The power switch of a toy robot sits under the shell of its back. A child's fingertip needs something to push, and that is this part. Heights are from the switch's face.

- Switch lever: 1.5 mm square, 4 mm high, sliding 2 mm between the switch's own stops.
- Shell wall above: inner face at 1.1 mm, outer face at 2.7 mm.
- Slot in the wall: 3.7 mm wide and 6.6 mm long, centred on the lever's travel.
- Under the wall, on one long side of the slot only, there is free room out to 2.75 mm from the lever's axis.
- Stand at least 2 mm proud of the shell, and no more than 3 mm.
- The switch's stops must end the travel, not the slot.
- It must not come out through the slot when a child picks at it.
- Bright colour, 200,000 a year.

I start from the slot. A body 3.5 mm wide and 4 mm long leaves 0.1 mm on each side. Over 2 mm of travel it sweeps 6 mm of the 6.6 mm slot, so the switch stops first.

The body is 5 mm high. Set just clear of the switch's face, it stands about 2.4 mm out of the shell. Its top edges have 0.3 mm chamfers for the fingertip, and its sides taper by 0.6 degrees for the mould.

A blind square hole of 1.46 mm grips the 1.5 mm lever. It is 3.85 mm deep and leaves 1.15 mm of plastic on top.

The grip alone would not keep the knob in, so an ear 0.8 mm thick reaches 0.8 mm out at the foot on the free side and lies under the wall. It fits the 1.1 mm gap there. The piece is moulded in red ABS.

The part in FreeCAD (millimetres):

```python
"""Switch knob."""

import math

import FreeCAD as App
import Part
from FreeCAD import Vector

SWITCH_LEVER = (1.5, 4)
KNOB, KNOB_EAR = (3.5, 4, 5), 0.8  # the ear lies under the wall and keeps the knob in

w, length, high = KNOB
inset = high * math.tan(math.radians(0.6))

# makeWedge tapers along y, so the knob is turned upright
knob = Part.makeWedge(
    -w / 2, 0, -length / 2,
    -length / 2 + inset, -w / 2 + inset,
    w / 2, high, length / 2,
    length / 2 - inset, w / 2 - inset,
)
knob.rotate(Vector(0, 0, 0), Vector(1, 0, 0), 90)
top_edges = [e for e in knob.Edges if e.CenterOfMass.z > high - 0.01]
knob = knob.makeChamfer(0.3, top_edges)

ear_length = length - 0.6
ear = Part.makeBox(2 * KNOB_EAR, ear_length, KNOB_EAR,
                   Vector(-w / 2 - KNOB_EAR, -ear_length / 2, 0))
knob = knob.fuse(ear).removeSplitter()

hole = SWITCH_LEVER[0] - 0.04  # snug on the switch's lever
lever = Part.makeBox(hole, hole, SWITCH_LEVER[1] - 0.15,
                     Vector(-hole / 2, -hole / 2, 0))

result = knob.cut(lever)
Part.show(result)
```
